We need the body that joins the nose of a stud gun to its air cylinder and carries the feed tube. Take as datum the rear face of the nose's collar, on the axis, x rearwards.

The collar is 48.8 mm across and 5 mm thick; behind it a 44.9 mm spigot runs to x = 15. A nut with a male M52 × 1.5 thread presses on the collar from the front. The cylinder's mouth is at x = 63: 51 mm bore, 59.5 mm outside, free for 5 mm of depth. Inside it, at x = 70 to 77, sits a ring with two M6 threads, 18 mm to each side.

Return springs, 25 mm outside, press on this part at x = 26.5 with up to 108 N. A 7.85 mm rod slides through. The feed tube, 13.95 mm, meets the axis at x = −19, rising 25 degrees rearwards; its lower end is 34.5 mm up from there. At x = 0 to 3 a finger 2.3 mm thick swings up to 25 mm above the axis. Air ahead of the piston must escape. Thrust is 1.5 kN, forwards; 1,000 a year.

The shape is a barrel with a slanting boss, so I cast it in A356 in a gravity die and turn both ends. Drafted cores come out from front and rear.

The front has the M52 thread, a 49 mm seat for the collar and a 45 mm socket for the spigot. The rear pilot is 50.95 mm across and 4.5 mm long, so it stays clear of what sits deeper in the cylinder.

Two M6 × 55 screws go in from the front, in 11 mm sinks behind the spigot, and reach the ring's threads. Flange screws outside would widen the barrel by their heads.

The springs sit in a 25.5 mm seat. The room behind it is 43 mm wide, enough for springs and screws side by side. The rod hole is 10.5 mm, because this part doesn't guide the rod.

The boss holds the feed tube in a 14 mm bore with an M5 set screw. A notch under the tube vents the room, and a 12 mm window on top clears the swinging finger.

CAD program (CadQuery, mm):

```python
"""Intermediate piece. x = 0 is its front face, 13 mm ahead of the brief's datum, the rear face of the collar.

COLLAR_END, FEED_X and MID_X count from the front end of the nose instead.
"""

from math import hypot, radians, tan
import cadquery as cq

EDGE = 0.5
DRAFT = 2
COLLAR_END = 57
FEED_X = 38
FEED_ANGLE = 25
NOTCH_AT = 34.5
NUT_THREAD = 52
MID_X, MID_L, MID_D, PILOT_D, PILOT_L = 44, 76, 60, 50.95, 4.5
THREAD_L, MOUTH_D, SEAT_D, SOCKET_D, SOCKET_L, ROD_HOLE = 10, 55, 49, 45, 28.2, 10.5
SEAT_L = COLLAR_END - MID_X
SPRING_SEAT_X, SPRING_SEAT_D, ROOM_X, ROOM_D = 39.5, 25.5, 44.5, 43
WINDOW_X, WINDOW_D = 18.5, 12  # over the swinging finger
BOSS_D, BOSS_END, BOSS_R, BLEND_R = 24, 86.5, 4.5, 5
VENT_X, VENT_W = 74.5, 12
SCREW_SEAT = 34.3
SCREW_Y, SCREW_HOLE, SCREW_SINK = 18, 6.6, 11
SET_AT = 72
SET_D = 5
TUBE_SEAT = 14
MID_FEED = cq.Location((FEED_X - MID_X, 0, 0), (0, 1, 0), -FEED_ANGLE)


def slope(angle):
    return tan(radians(angle))


def rod(d, start, end):
    """A cylinder along the x axis from start to end."""
    return cq.Workplane("YZ", origin=(start, 0, 0)).circle(d / 2).extrude(end - start)


def drafted_end(half=28):
    """All that lies beyond x = 0, leaning in by the draft on both sides of the parting plane."""
    lean = -40 * slope(DRAFT)
    return (
        cq.Workplane("XY")
        .polyline([(0, 0), (lean, -40), (30, -40), (30, 40), (lean, 40)])
        .close()
        .extrude(half, both=True)
    )


def on_barrel(edge):
    """True for the edges where the boss meets the barrel."""
    ends = (edge.startPoint(), edge.endPoint())
    return edge.Center().z > 1 and all(abs(hypot(v.y, v.z) - MID_D / 2) < 0.01 for v in ends)


def intermediate_body():
    """Barrel and feed boss of the intermediate piece, overlong at both ends."""
    boss = (
        cq.Workplane("YZ", origin=(BOSS_END + 1, 0, 0))
        .center(0, -BOSS_D / 2)
        .slot2D(2 * BOSS_D, BOSS_D, 90)
        .extrude(-50)
        .cut(drafted_end(2 * BOSS_D).translate((BOSS_END, 0, 0)))
        .edges()
        .filter(lambda e: e.Center().x > BOSS_END - 2 and abs(e.Center().y) > 1)
        .fillet(BOSS_R)
    )
    return (
        cq.Workplane(obj=boss.val().moved(MID_FEED))
        .union(rod(MID_D, -10, MID_L + 20))
        .edges()
        .filter(on_barrel)
        .fillet(BLEND_R)
    )


def intermediate_room():
    """The cored room for the springs, with the notch that vents it under the feed tube."""
    end = MID_L + 10
    room = (
        cq.Workplane("XY")
        .polyline([
            (ROOM_X, 0),
            (ROOM_X, ROOM_D / 2),
            (end, ROOM_D / 2 + (end - ROOM_X) * slope(DRAFT)),
            (end, 0),
        ])
        .close()
        .revolve(360, (0, 0, 0), (1, 0, 0))
        .faces("<X")
        .edges()
        .fillet(1)
    )
    notch = (
        cq.Workplane("XY")
        .polyline([(0, -VENT_W / 2), (20, -VENT_W / 2 - 1), (20, VENT_W / 2 + 1), (0, VENT_W / 2)])
        .close()
        .extrude(12, both=True)
        .edges("|Z and <X")
        .fillet(1)
    )
    notch_place = cq.Location((VENT_X, 0, MID_D / 2), (0, 1, 0), FEED_ANGLE)
    return (
        room
        .cut(rod(TUBE_SEAT + 4, 0, BOSS_END).val().moved(MID_FEED))
        .union(notch.val().moved(notch_place))
    )


envelope = rod(2 * MID_D, 0, MID_L).union(rod(PILOT_D, 0, MID_L + PILOT_L))

bore = (
    cq.Workplane("XY")
    .polyline([
        (0, 0),
        (0, MOUTH_D / 2),
        ((MOUTH_D - NUT_THREAD) / 2, NUT_THREAD / 2),
        (THREAD_L, NUT_THREAD / 2),
        (THREAD_L, SEAT_D / 2),
        (SEAT_L, SEAT_D / 2),
        (SEAT_L, SOCKET_D / 2 + EDGE),
        (SEAT_L + EDGE, SOCKET_D / 2),
        (SOCKET_L, SOCKET_D / 2),
        (SOCKET_L, ROD_HOLE / 2),
        (SPRING_SEAT_X, ROD_HOLE / 2),
        (SPRING_SEAT_X, SPRING_SEAT_D / 2),
        (ROOM_X + 5, SPRING_SEAT_D / 2),
        (ROOM_X + 5, 0),
    ])
    .close()
    .revolve(360, (0, 0, 0), (1, 0, 0))
)

tube_bore = rod(TUBE_SEAT, NOTCH_AT - 2, BOSS_END + 10)
window = cq.Workplane("XY", origin=(WINDOW_X, 0, 0)).circle(WINDOW_D / 2).extrude(MID_D)
set_hole = cq.Workplane("XY", origin=(SET_AT, 0, 0)).circle(SET_D / 2).extrude(BOSS_D)

screws = cq.Workplane("YZ", origin=(SCREW_SEAT, 0, 0)).pushPoints([(SCREW_Y, 0), (-SCREW_Y, 0)])
screw_sinks = screws.circle(SCREW_SINK / 2).extrude(-SCREW_SEAT, combine=False)
screw_holes = screws.circle(SCREW_HOLE / 2).extrude(15, combine=False)

result = (
    intermediate_body()
    .intersect(envelope)
    .faces("<X or >X")
    .edges()
    .chamfer(EDGE)
    .cut(bore)
    .cut(intermediate_room())
    .cut(tube_bore.val().moved(MID_FEED))
    .cut(window)
    .cut(set_hole.val().moved(MID_FEED))
    .cut(screw_sinks)
    .cut(screw_holes)
)
```
